The inner arm of a folding multicopter carries a rotor's thrust into the frame. Radii count from the aircraft's centre.

- Held in two clamps, 30.05 mm bore and 6 mm thick, centred at radius 136 and 214.
- An M3 dog screw from above at 136 stops it turning.
- A shell support is clocked to it by a 3 mm blind rivet from above at 394.
- The fold fitting's socket, 30.2 mm bore, has its floor at 514 and a level M3 cross bolt at 490.
- A 7 mm power lead and a 2.5 mm signal lead run through it, with slack for folding. Their plug ends at 102.
- Load: 60 N upward at radius 700.
- Outdoors, wet with chemical spray.
- Every gram counts: there are eight on each aircraft.
- 480 a year.

Clamps and socket set a 30 mm outside diameter, so wall and material are what remain to choose. The worst bending is at the outer clamp's face, radius 217: 60 N x 483 mm = 29 N m.

A 0.8 mm wall has a section modulus of 522 mm³, which gives 56 MPa. 7075-T6 takes that easily, and the tube weighs about 80 g. Doubling the wall would add 0.6 kg to the aircraft for strength it doesn't need. The open bore takes both leads.

It is sawn to 386 mm, from radius 128 to the socket's floor, so 5 mm stands out inside the inner clamp and clear of the plug. The 3.4 mm cross hole lies level, at the neutral axis. Two 3.1 mm holes go through the top wall only, for dog screw and rivet. The first lies in the inner clamp, where bending is small. The rivet's lies well outside the clamps, at the top of the tube, where bending stresses that section most: 60 N x 306 mm = 18 N m gives 35 MPa there, and about three times that, 105 MPa, at the hole's edge. That is the spar's highest stress, and about a fifth of 7075-T6's yield strength. Anodising protects it from the spray.

The part in OpenSCAD (millimetres):

```openscad
// Spar, along z from its inner end, which lies at radius 128; +y is up on the aircraft.

$fn = 96;

TUBE_D = 30;
TUBE_WALL = 0.8;
CLEAR_3 = 3.4;  // ISO 273 clearance hole
KEY_HOLE = 3.1;
CLAMP_STATION = 136;
SPAR_START = 128;
RIB_R = 380;
RIB_RIVET_X = 14;
FOLD_R = 518;
FLANGE_T = 4;
FOLD_BOLT_X = 28;
eps = 0.01;

// A length of tube along z; holes: [place, diameter] of cross holes along x;
// keys: places of holes in the wall at +y, which clock it.
module tube(d, wall, length, holes = [], keys = []) {
    difference() {
        cylinder(d = d, h = length);
        translate([0, 0, -eps])
            cylinder(d = d - 2 * wall, h = length + 2 * eps);
        for (hole = holes)
            translate([0, 0, hole[0]])
                rotate([0, 90, 0])
                    cylinder(d = hole[1], h = 2 * d, center = true);
        for (z = keys)
            translate([0, 0, z])
                rotate([-90, 0, 0])
                    cylinder(d = KEY_HOLE, h = d);
    }
}

tube(
    TUBE_D, TUBE_WALL, FOLD_R - FLANGE_T - SPAR_START,
    holes = [[FOLD_R - FOLD_BOLT_X - SPAR_START, CLEAR_3]],
    keys = [for (x = [CLAMP_STATION, RIB_R + RIB_RIVET_X]) x - SPAR_START]
);
```
